Needed: the outer half of a toy robot's right foot, 400,000 a year. An upright plane through the ankle's axis parts it from the inner half. Positions are from that plane, the ankle axis and the floor.
- Wheel: 20 mm across, from 3.4 to 8.4 out along its axle, centre 2.5 behind and 10 up, turned 7° to the foot.
- Gear case, under the ankle and turned with the wheel: 1.4 out, its bosses and screw heads to 3.1; from 16.8 ahead to 11 behind, and 1.5 up at its lowest.
- Ankle: 15.6 mm neck, 22.45 to 25.05 up, over an 18 mm flange; one 2 mm key, 7° off square.
- Hip bearers press at 24.9 up, 10 to 13 ahead and behind.
- Toe roller 7 × 4 mm: 28.5 ahead, 6 out, 3.5 up. Heel roller, same size: 14.3 behind, on the plane, 3.7 up. Pins 1.5 × 8 mm.
- Inner half: 4.3 mm recesses, 1 mm deep; 2 × 6 mm tapping screws seat 2.2 inward, at 22 ahead, 17 up and 15.4 behind, 13.6 up. A 3.9 mm boss reaches 3.8 out past the plane and holds the toe pin's inner end.
- Falls of 850 mm.

This is the side people see, so it has no screw heads. Two bosses with 1.6 mm pilots receive the screws from the inner half. Their ends stand 1 mm past the joint as spigots and line up the shells. A 6 mm screw seated 2.2 mm inward of the plane then has 4.8 mm of boss to bite in.

The wheel comes down through an opening in the sole. It is turned 7° to the foot and the gear case hangs beside it, so the opening runs from the joint to 10.3 mm out, and it flares upward to follow the tyre's curve. The sole itself stays 1.5 mm off the floor.

The toe roller runs in a pocket of this half, 0.4 mm clear round it and 0.2 mm at its outer end. The pocket is open toward the joint, where the inner half's boss stops 0.2 mm short of the roller. Blind bores of 1.54 mm hold the outer ends of both pins, so the pins are trapped when the foot is closed.

Injection-moulded ABS with walls of about 1.5 mm gives a finished surface that withstands falls. Pilots 6 mm deep would do for the screws, but past them the bosses would be solid posts over 4 mm thick, and the seen wall would sink where they meet it. So the pilots run on to 13 mm deep at the toe and 10 mm at the heel, where the outer face slopes in; over their ends at least the shell's own 1.5 mm is left. The bosses' walls are about as thick as the shell, so a faint mark can still show there. The core pins are up to eight times as long as they are thick, and are inserts that can be changed. The top wall fits the ankle's groove, with a notch for its key and pads for the bearers.

CAD program (FreeCAD, mm):

```python
"""Right foot outer."""

import math

import FreeCAD as App
import Part
from FreeCAD import Vector

WALL = 1.5
DRAFT = 1.0
PLAY = 0.1
SIDES = (1, -1)
PILOT_D = 1.6
BOSS_D = 4.2
SPIGOT = 1.0
CORE_DRAFT = 0.6
LEAD_IN = 0.3
ANKLE_D = 15.6
ANKLE_FLANGE_D = 18
ANKLE_Z = (21.2, 22.45, 25.05)
KEY = 2
BEARER_Y, BEARER_Z = (10, 13), 24.9  # before and behind the ankle the hip bears on the foot, so that the foot cannot rock
PIN_D = 1.5
TOE_OUT = 7
FOOT = [(-37.6, 5, 8.5, 3), (-37.2, 3, 12, 8), (-33, 1.5, 18.5, 13.5), (-22, 1.5, 23.6, 15.6), (-10, 1.5, 24.6, 15.6),
        (5, 1.5, 24.6, 15.6), (14, 1.5, 24, 14), (18.8, 3, 19, 9), (19.2, 8, 14, 3)]
FOOT_FULL = (3.0, 2.8, 2.8)
INSTEP, INSTEP_Z, INSTEP_HIGH = 9.5, 5, 0.35
TOE_PLATE, TOE_LIP = [(4.8, 12.3, 1), (6, 6.5, 0.5)], [(6, 4.3, 1), (7.5, 1.6, 0.3)]
FOOT_SCREWS = [(-22, 17), (15.4, 13.6)]
FOOT_PILOTS = (13, 10)  # toe and heel; deeper than the screws need, so that no solid post sinks the seen wall
ROLLER_D = 7
ROLLER_WIDE = 4
ROLLER_PIN = 8
HEEL_LIFT = 0.2
ROLLERS = [(6, -28.5, ROLLER_D / 2), (0, 14.3, ROLLER_D / 2 + HEEL_LIFT)]  # toe and heel; the heel's runs just clear of the floor


def cones(x, spots, d, length, draft=CORE_DRAFT):
    """Round bosses or holes along x at spots (y, z), d across at x, that widen by the draft."""
    grown = d + 2 * abs(length) * math.tan(math.radians(draft))
    way = Vector(math.copysign(1, length), 0, 0)
    if draft:
        return [Part.makeCone(d / 2, grown / 2, abs(length), Vector(x, y, z), way) for y, z in spots]
    return [Part.makeCylinder(d / 2, abs(length), Vector(x, y, z), way) for y, z in spots]


def bores(x, spots, d, length, draft=0.0):
    """Holes with a lead-in."""
    return cones(x, spots, d, length, -draft) + cones(x, spots, d + 2 * LEAD_IN, math.copysign(LEAD_IN + 0.2, length), -45)


def pilots(x, spots, length):
    return bores(x, spots, PILOT_D, length, CORE_DRAFT)


def outline(corners):
    """A face through corners (point, radius)."""
    turns = []
    for k, (p, radius) in enumerate(corners):
        a = middle = b = p
        if radius:
            u = (corners[k - 1][0] - p).normalize()
            v = (corners[(k + 1) % len(corners)][0] - p).normalize()
            half = u.getAngle(v) / 2
            a, b = p + u * (radius / math.tan(half)), p + v * (radius / math.tan(half))
            middle = p + (u + v).normalize() * (radius / math.sin(half) - radius)
        turns.append((a, middle, b, radius))
    edges = []
    for k, (a, middle, b, radius) in enumerate(turns):
        edges.append(Part.LineSegment(turns[k - 1][2], a).toShape())
        if radius:
            edges.append(Part.Arc(a, middle, b).toShape())
    return Part.Face(Part.Wire(edges))


def both_sides(half):
    return half + [(-x, *rest) for x, *rest in reversed(half)]


def evenly(points, count):
    """So many steps of one length along a line of points."""
    run = [0]
    for a, b in zip(points, points[1:]):
        run.append(run[-1] + math.dist(a, b))
    between, i = [], 0
    for k in range(1, count):
        s = run[-1] * k / count
        while run[i + 1] <= s:
            i += 1
        between.append(tuple(u + (v - u) * (s - run[i]) / (run[i + 1] - run[i]) for u, v in zip(points[i], points[i + 1])))
    return [points[0], *between, points[-1]]


def smooth(rows, count=24):
    """Rounds the corners of a table of rows."""
    for _ in range(5):
        cuts = [tuple(u + (v - u) * t for u, v in zip(a, b)) for a, b in zip(rows, rows[1:]) for t in (0.25, 0.75)]
        rows = [rows[0], *cuts[1:-1], rows[-1]]
    return evenly(rows, count)


def inset(rows, wall):
    """The rows of a body that lies one wall inside."""
    size = [(hi - lo) / 4 + deep / 2 for _, lo, hi, deep in rows]
    first, last, moved = rows[0][0], rows[-1][0], []
    for k, (x, lo, hi, deep) in enumerate(rows):
        a, b = max(k - 1, 0), min(k + 1, len(rows) - 1)
        step = wall * (1 + math.cos(math.atan2(size[b] - size[a], rows[b][0] - rows[a][0]))) / 2
        moved.append((x + wall * (first + last - 2 * x) / (last - first), lo + step, hi - step, deep - step))
    return moved


def spline(points, start, end):
    """A cubic through points at the parameters 0, 1, 2 and so on, with its tangents at both ends."""
    poles = [points[0], points[0] + start * (1 / 3), *points[1:-1], points[-1] - end * (1 / 3), points[-1]]
    last = len(poles) - 3
    for _ in range(40):
        for k in range(2, last + 1):
            a, c = 1 / 4 if k == 2 else 1 / 6, 1 / 4 if k == last else 1 / 6
            poles[k] = (points[k - 1] - poles[k - 1] * a - poles[k + 1] * c) * (1 / (1 - a - c))
    curve = Part.BSplineCurve()
    curve.buildFromPolesMultsKnots(poles, [4] + [1] * (len(points) - 2) + [4], [float(k) for k in range(len(points))], False, 3)
    return curve.toShape()


def section(row, full, crest, lean, past):
    """Half an outline across a loft: from the parting over its crest and back, leaning in by the draft."""
    y, lo, hi, deep = row
    top, slope, fine = lo + (hi - lo) * crest, math.tan(math.radians(DRAFT)), []
    for k in range(201):
        across, rise = math.cos(k * math.pi / 200), math.sin(k * math.pi / 200) if 0 < k < 200 else 0
        high = (deep + past) * rise ** (2 / full[2]) - past
        half, power = (hi - top, full[1]) if across > 0 else (top - lo, full[0])
        fine.append((high, y - lean * slope * high, top + (half - slope * high) * math.copysign(abs(across) ** (2 / power), across)))
    points = [Vector(*p) for p in evenly(fine, 16)]
    step = points[0].distanceToPoint(points[1])
    start, end = [Vector(way, -lean * slope * way, -slope).normalize() * step for way in SIDES]
    return Part.Wire([spline(points, start, end), Part.LineSegment(points[-1], points[0]).toShape()])


def half_body(rows, full, wall=0.0, crest=0.5):
    """A smooth solid on one side of a parting, through rows (place, low, high, depth). With a wall it is the room inside, and reaches past the parting."""
    rows = inset(rows, wall) if wall else rows
    first, last = rows[0][0], rows[-1][0]
    sections = [section(r, full, crest, (2 * r[0] - first - last) / (last - first), max(wall / 2, 0)) for r in rows]
    faces = Part.makeLoft(sections, True, False, False, 8).Faces
    # the parting is a true plane
    seam = min(faces, key=lambda f: f.BoundBox.XMax)
    flat = Part.Face(seam.OuterWire)
    if flat.normalAt(0, 0).x > 0:
        flat.reverse()
    return Part.Solid(Part.Shell([f for f in faces if not f.isSame(seam)] + [flat]))


def foot_body(wall=0.0):
    return half_body(smooth(FOOT, 28), FOOT_FULL, wall, crest=0.47)


def spigots(x, spots, way):
    """The ends of screw bosses, which enter the wells of the other half."""
    return cones(x, spots, BOSS_D, way * SPIGOT, -8)


def key_strip(z, reach, grow=0.0):
    """The two keys of a throat, along y."""
    points = [Vector(s * (KEY / 2 + grow + rise), t * (reach + grow - 4 * rise), z) for s, t, rise in
              ((1, 1, 0), (-1, 1, 0), (-1, 1, 0.8), (-1, -1, 0.8), (-1, -1, 0), (1, -1, 0), (1, -1, 0.8), (1, 1, 0.8))]
    return Part.Face(Part.makePolygon(points + points[:1]))


def slot(x, y, z, run, r):
    """A slot's outline at x, along y."""
    a, b = y - run / 2, y + run / 2
    return Part.Wire([
        Part.LineSegment(Vector(x, a, z - r), Vector(x, b, z - r)).toShape(),
        Part.Arc(Vector(x, b, z - r), Vector(x, b + r, z), Vector(x, b, z + r)).toShape(),
        Part.LineSegment(Vector(x, b, z + r), Vector(x, a, z + r)).toShape(),
        Part.Arc(Vector(x, a, z + r), Vector(x, a - r, z), Vector(x, a, z - r)).toShape(),
    ])


def tapered(points, way):
    """A prism on a convex polygon, narrowed by the draft."""
    narrow, far = way.Length * math.tan(math.radians(DRAFT)), []
    for k, p in enumerate(points):
        u = (points[k - 1] - p).normalize()
        v = (points[(k + 1) % len(points)] - p).normalize()
        far.append(p + way + (u + v) * (narrow / u.cross(v).Length))
    return Part.makeLoft([Part.makePolygon(points + points[:1]), Part.makePolygon(far + far[:1])], True, True)


ROLLER_ROOM = ROLLER_WIDE / 2 + 2 * PLAY


def foot_openings():
    """The holes in the seam: for the ankle, for the wheel or the gear case's belly, and for the rollers."""
    toe, heel = ROLLERS
    keys = key_strip(ANKLE_Z[0], ANKLE_FLANGE_D / 2 - 0.3, PLAY).extrude(Vector(0, 0, 6))
    holes = [
        Part.makeCylinder(ANKLE_D / 2 + PLAY, 6, Vector(0, 0, ANKLE_Z[0])),
        keys.rotated(Vector(0, 0, 0), Vector(0, 0, 1), 90 - TOE_OUT),
        Part.makeCylinder(ANKLE_FLANGE_D / 2 + 0.2, 2, Vector(0, 0, ANKLE_Z[1] - 2)),
        tapered([Vector(-1, y, z) for y, z in ((-4.5, -1), (8.5, -1), (12.2, 7), (-8.5, 7))], Vector(11.3, 0, 0)),
    ]
    r = (ROLLER_D + 0.8) / 2
    holes.append(Part.makeLoft([  # the heel's runs into the wheel's
        slot(ROLLER_ROOM, heel[1] - 3, heel[2], 6, r),
        slot(ROLLER_ROOM - 3, heel[1] - 3, heel[2], 6, r + 3 * math.tan(math.radians(DRAFT))),
    ], True, True))
    return holes + cones(toe[0] + ROLLER_ROOM, [toe[1:]], ROLLER_D + 0.8, -toe[0] - ROLLER_ROOM - 1, DRAFT)


def foot_shell():
    """Half a foot, with the raised instep, the toe plate and the lip under it."""
    panels = []
    for corners, high, y in (([(INSTEP, 30, 0), (INSTEP, INSTEP_Z, 4)], INSTEP_HIGH, 25), (TOE_PLATE, 2 * INSTEP_HIGH, -30), (TOE_LIP, 2 * INSTEP_HIGH, -31.5)):
        face = outline([(Vector(x, y, z), radius) for x, z, radius in both_sides(corners)])
        panels.append(foot_body(-high).common(face.extrude(Vector(0, -(y + 42), 0))))

    ceiling = Part.makeBox(40, ANKLE_FLANGE_D + 2, 6, Vector(-20, -(ANKLE_FLANGE_D + 2) / 2, 0))
    ceiling = ceiling.rotated(Vector(0, 0, 0), Vector(0, 1, 0), DRAFT).translated(Vector(0, 0, ANKLE_Z[1] - PLAY / 2))
    room = foot_body(WALL).cut(ceiling)
    for post in cones(-1, FOOT_SCREWS, BOSS_D, 18) + cones(0, [at[1:] for at in ROLLERS], 4, 16):
        room = room.cut(post)

    part = foot_body()
    for panel in panels:
        part = part.fuse(panel).removeSplitter()
    part = part.cut(room)

    added = []
    for way in SIDES:  # level seats for the hip's bearers
        wide = BEARER_Y[1] - BEARER_Y[0]
        added.append(Part.makeBox(3, wide, 1.2, Vector(0, way * sum(BEARER_Y) / 2 - wide / 2, BEARER_Z - 1.2)))
    added += cones(1, [ROLLERS[1][1:]], 3.8, 4.4, -DRAFT)
    added += cones(0, [ROLLERS[0][1:]], 3.9, ROLLERS[0][0] + 5.2, -DRAFT)  # the toe roller lies outside the seam
    for piece in added:
        part = part.fuse(piece).removeSplitter()

    for hole in foot_openings():
        part = part.cut(hole)
    for x, y, z in ROLLERS:
        for hole in bores(x + ROLLER_ROOM, [(y, z)], PIN_D + 0.04, ROLLER_PIN / 2 + 0.05 - ROLLER_ROOM):
            part = part.cut(hole)
    return part


def make_left_foot_outer():
    part = foot_shell()
    for spigot in spigots(0, FOOT_SCREWS, -1):
        part = part.fuse(spigot)
    for spot, deep in zip(FOOT_SCREWS, FOOT_PILOTS):
        for hole in pilots(-SPIGOT, [spot], deep):
            part = part.cut(hole)
    return part.removeSplitter()


piece = make_left_foot_outer()

result = piece.mirror(Vector(0, 0, 0), Vector(1, 0, 0))
Part.show(result)
```
